Wanted: a seal for each side of a food conveyor bearing, 60,000 a year. It keeps grease in and hose water out while the inner ring turns at up to 1,000 rpm.

Distances are from the ball plane outward.

- Outer ring, stationary: a groove 47.8 mm across, from 5.7 to 7.0 mm. The mouth outside it is 47 mm across, and the ring's face is at 7.5 mm. The seal must snap in, stay in and not stand beyond that face.
- Inner ring: a ground land of 34 mm, which ends at 7.2 mm on the shorter side.
- A flat steel ring is embedded to keep the seal flat: 45.6 mm outside, 38 mm inside, from 5.7 to 6.16 mm.
- Water at 60 °C, mildly alkaline foam, grease, -20 to +70 °C.
- Fragments must show up among food.

Grease and warm water suit nitrile rubber, moulded straight onto the steel ring and coloured blue.

The rim is 48.3 mm across when free, so the groove squeezes it 0.25 mm a side. To get there it must pass the 47 mm mouth, 0.65 mm a side smaller, so its leading corner has a 0.7 mm bevel.

The lip is 33.5 mm across when free and stretches 0.25 mm a side over the land. It slants outward, so splash tends to press it down. It touches between 6.4 and 7.0 mm and stays on the land. A hollow 0.6 mm deep in front of its root lets it bend rather than crush.

The raised panel ends at 7.4 mm, just inside the ring's face. A step at the rim leaves the first 0.2 mm of the steel's edge bare, so the mould can centre it. Lip wear and leakage need a running test.

The model, in build123d:

```python
"""Seal. As moulded: the rim is squeezed in the outer ring's groove, and the lip bends and stretches over the inner ring."""

from build123d import *

INNER_D = 34
GROOVE_D, GROOVE_Z, GROOVE_W = 47.8, 5.7, 1.3  # seal grooves
PANEL_OD, PANEL_ID, PANEL_STEP, PANEL_ANGLE = 45.6, 36.4, 0.4, 60
LIP_GRIP, LIP_W, LIP_FLAT = 0.25, 0.6, 0.35  # the lip is a flap that slants outward, thick enough to fill
LIP_ROOT_D, HOLLOW, HOLLOW_W = 35.2, 0.6, 0.2  # a hollow in front of its root lets it bend
RIM_GRIP, RIM_LEAD, RIM_STEP = 0.25, 0.7, 0.2  # the step centres the stiffener in the mould
STIFFENER_OD, STIFFENER_ID, STIFFENER_T = 45.6, 38, 0.46


def make_seal_stiffener():
    with BuildPart() as stiffener:
        with BuildSketch(Plane.XY.offset(GROOVE_Z)):
            Circle(STIFFENER_OD / 2)
            Circle(STIFFENER_ID / 2, mode=Mode.SUBTRACT)
        extrude(amount=STIFFENER_T)
    return stiffener.part


rim, lip, panel = GROOVE_D / 2 + RIM_GRIP, INNER_D / 2 - LIP_GRIP, PANEL_ID / 2
front, step = GROOVE_Z + GROOVE_W, GROOVE_Z + RIM_STEP
with BuildPart() as seal:
    with BuildSketch(Plane.XZ):
        Polygon((lip + LIP_FLAT, front), (lip, front), (lip, front - LIP_W), (LIP_ROOT_D / 2, GROOVE_Z),
                (STIFFENER_OD / 2, GROOVE_Z), (STIFFENER_OD / 2, step),
                (rim - RIM_LEAD, step), (rim, step + RIM_LEAD), (rim, front),
                (panel, front), (panel, front - HOLLOW), (panel - HOLLOW_W, front - HOLLOW), align=None)
        with Locations(((PANEL_OD + PANEL_ID) / 4, front)):
            Trapezoid((PANEL_OD - PANEL_ID) / 2, PANEL_STEP, PANEL_ANGLE, align=(Align.CENTER, Align.MIN))
    revolve(axis=Axis.Z)
    add(make_seal_stiffener(), mode=Mode.SUBTRACT)

result = seal.part
```
